- Job: lock a transformer onto the front lip of a 35 mm rail, and free it with a screwdriver at 40 N or less.
- Datum: the foot's middle and underside; y rearward, z up. Sizes in mm.
- Foot: deck underside at z 10. Guides reach in to x ±16.4, with tops at z 4.7 (y −65.5 to −59.5) and z 2.7 (y −18 to 2). The part enters from below, then moves forward.
- Deck opening: x ±3.5, rear end at y 14.25, to stop the return.
- Screwdriver: levers on the deck's edge at y −62.5.
- Lip: edge at y 7.85 to 8.15, between z 3.1 and 4.6. It must snap past from below.
- Spring wire: 1.2 mm thick, its middle at y −48.6, z 5.3; pushes rearward, 5 N at rest, 12 N after 2.5 mm.
- Jolts of 3 g: 350 N downward at each of two points.
- 20,000 a year, dry cabinet.

The jolts must not reach the spring, so this slider hangs on the foot's guides and the spring only returns it. It is stamped from 2 mm DC01 in a progressive die and zinc-plated.

Wings bent down at both sides ride 0.1 mm above the guides. At the rear they end in two noses, which reach 1.3 to 1.6 mm behind the lip. A ramp at 30° to the vertical lets the lip push the slider forward as the unit is pressed home. Drawn out by 2.5 mm, the noses clear the lip by 0.9 mm, and heels on the wings then meet the rear guides.

The waist is 31.5 mm wide, so it passes through the 32.8 mm between the guides at assembly. A 5 mm keeper is then bent up into the deck opening.

A 19 mm window takes the screwdriver, and a finger folded down in it meets the spring. The slots beside this finger end in 1.75 mm rounds, though the spring bends it little: 12 N × 3.6 mm on a section of 12 × 2 mm give 5 MPa. I expect the highest stress at the rear, under the jolts: 350 N × 0.8 mm give 115 MPa at the root of each nose, which is 2 mm thick and 2.7 mm high; that is to be tested.

CAD program (OpenSCAD, mm):

```openscad
// Rail slider. Its waist passes between the rear guides; once it is in, the keeper is staked up into the deck and stops it against the spring.

$fn = 96;
eps = 0.01;

FOOT_T = 2.5;
FOOT_H = 12.5;
FOOT_D = 152;
FRONT_GUIDE_Z = 4.7;
RAIL_Y = 25.5;
RAIL_FLOOR = 4.6;
RECESS = 35.3;
GROUND_GAP = 0.2;
RAIL_FRONT = RAIL_Y - RECESS / 2;
REAR_GUIDE = [-18, 2];
REAR_GUIDE_Z = GROUND_GAP + FOOT_T;
SLIDER_T = 2;
SLIDER_R = 1;
SLIDER_W = 35;
SLIDER_TRAVEL = 2.5;
SLIDER_PLAY = 0.1;
SLIDER_TOP = FOOT_H - FOOT_T - SLIDER_PLAY;
SLIDER_FRONT = -65;
SLIDER_WINDOW = 19;
WINDOW_ANGLE = 60;
FRONT_WING = [-63, -54];
WAIST_W = 31.5;
WAIST_Y = -40;
FINGER_W = 12;
FINGER_Y = -45;
FINGER_Z = 3.5;
WING_X = SLIDER_W / 2 + SLIDER_R + SLIDER_T / 2;
HEEL_Y = REAR_GUIDE[1] + SLIDER_TRAVEL;
NOSE_SLOT = 1.7;
NOSE_REACH = 1.6;
NOSE_LAND = 0.2;
NOSE_ANGLE = 30;
KEEPER_W = 5;
KEEPER_Y = RAIL_FRONT + 2;
KEEPER_L = 4.5;
KEEPER_ANGLE = 30;

SLIDER_MID = SLIDER_TOP - SLIDER_T / 2;
KEEPER_TIP = [KEEPER_Y + KEEPER_L * cos(KEEPER_ANGLE), SLIDER_MID + KEEPER_L * sin(KEEPER_ANGLE)];
SLIDER_BEND = SLIDER_R + SLIDER_T / 2;
NOSE_Z = RAIL_FLOOR - NOSE_SLOT;
NOSE_TIP = RAIL_FRONT + NOSE_REACH;
LIP_Z = FRONT_GUIDE_Z + SLIDER_PLAY;
RAMP_FOOT = NOSE_TIP - (NOSE_Z - NOSE_LAND - GROUND_GAP) * tan(NOSE_ANGLE);
FINGER_RELIEF_R = (SLIDER_WINDOW - FINGER_W) / 4;
WINGS = [
    [[FRONT_WING[0], LIP_Z], [FRONT_WING[1], LIP_Z]],
    [[REAR_GUIDE[0], REAR_GUIDE_Z + SLIDER_PLAY], [HEEL_Y, REAR_GUIDE_Z + SLIDER_PLAY],
     [HEEL_Y, GROUND_GAP], [RAMP_FOOT, GROUND_GAP],
     [NOSE_TIP, NOSE_Z - NOSE_LAND], [NOSE_TIP, NOSE_Z], [RAIL_FRONT, NOSE_Z]]
];
staked = true;

front = SLIDER_FRONT - SLIDER_BEND;
finger = FINGER_Y - SLIDER_BEND;

function unit(v) = v / norm(v);

// The section of a bent strip, from the three corners of its middle line.
module strip(points, thickness, radius) {
    u = unit(points[0] - points[1]);
    v = unit(points[2] - points[1]);
    half = acos(u * v) / 2;
    turn = 180 - 2 * half;
    mid_r = radius + thickness / 2;
    centre = points[1] + unit(u + v) * mid_r / sin(half);
    out = unit(points[1] + u * mid_r / tan(half) - centre);
    steps = ceil($fn * turn / 360);
    rays = [for (i = [0:steps]) let (a = turn * i / steps) out * cos(a) - u * sin(a)];
    polygon(concat(
        [points[0] + out * thickness / 2],
        [for (ray = rays) centre + ray * (radius + thickness)],
        [points[2] + rays[steps] * thickness / 2, points[2] - rays[steps] * thickness / 2],
        [for (i = [steps:-1:0]) centre + rays[i] * radius],
        [points[0] - out * thickness / 2]
    ));
}

// A rectangle centred on x, between two y.
module band(width, y0, y1) {
    translate([-width / 2, y0]) square([width, y1 - y0]);
}

// Extrudes a section drawn in y and z, centred on x.
module across(width) {
    rotate([90, 0, 90]) linear_extrude(width, center = true) children();
}

module deck() {
    translate([0, 0, SLIDER_TOP - SLIDER_T]) linear_extrude(SLIDER_T) {
        difference() {
            union() {
                band(SLIDER_W, SLIDER_FRONT, WAIST_Y);
                band(WAIST_W, SLIDER_FRONT, RAIL_FRONT);
                band(SLIDER_W, REAR_GUIDE[0], RAIL_FRONT);
            }
            band(SLIDER_WINDOW, SLIDER_FRONT - eps, FINGER_Y);
            for (s = [1, -1])
                translate([s * (FINGER_W / 2 + FINGER_RELIEF_R), FINGER_Y]) circle(FINGER_RELIEF_R);
        }
        if (!staked) band(KEEPER_W, RAIL_FRONT - 1, KEEPER_Y + KEEPER_L);
    }
}

module folds() {
    across(SLIDER_W)
        strip([[SLIDER_FRONT + 0.1, SLIDER_MID], [front, SLIDER_MID], [front, LIP_Z]], SLIDER_T, SLIDER_R);
    across(FINGER_W)
        strip([[FINGER_Y + 1, SLIDER_MID], [finger, SLIDER_MID], [finger, FINGER_Z]], SLIDER_T, SLIDER_R);
    if (staked)
        across(KEEPER_W)
            strip([[RAIL_FRONT - 1, SLIDER_MID], [KEEPER_Y, SLIDER_MID], KEEPER_TIP], SLIDER_T, SLIDER_R);
}

module wing(edge) {
    last = edge[len(edge) - 1];
    intersection() {
        rotate([90, 0, 0]) linear_extrude(2 * FOOT_D, center = true)
            for (m = [0, 1]) mirror([m, 0])
                strip([[WAIST_W / 2, SLIDER_MID], [WING_X, SLIDER_MID], [WING_X, 0]], SLIDER_T, SLIDER_R);
        across(2 * SLIDER_W)
            polygon(concat(edge, [[last[0], SLIDER_TOP + eps], [edge[0][0], SLIDER_TOP + eps]]));
    }
}

union() {
    difference() {
        union() {
            deck();
            folds();
        }
        // the window runs on into the lip's bend
        across(SLIDER_WINDOW)
            translate([SLIDER_FRONT, SLIDER_MID - SLIDER_BEND])
                polygon([[0, 0], [1, 0], [1, FOOT_H], [-FOOT_H * tan(WINDOW_ANGLE), FOOT_H]]);
    }
    for (edge = WINGS) wing(edge);
}
```
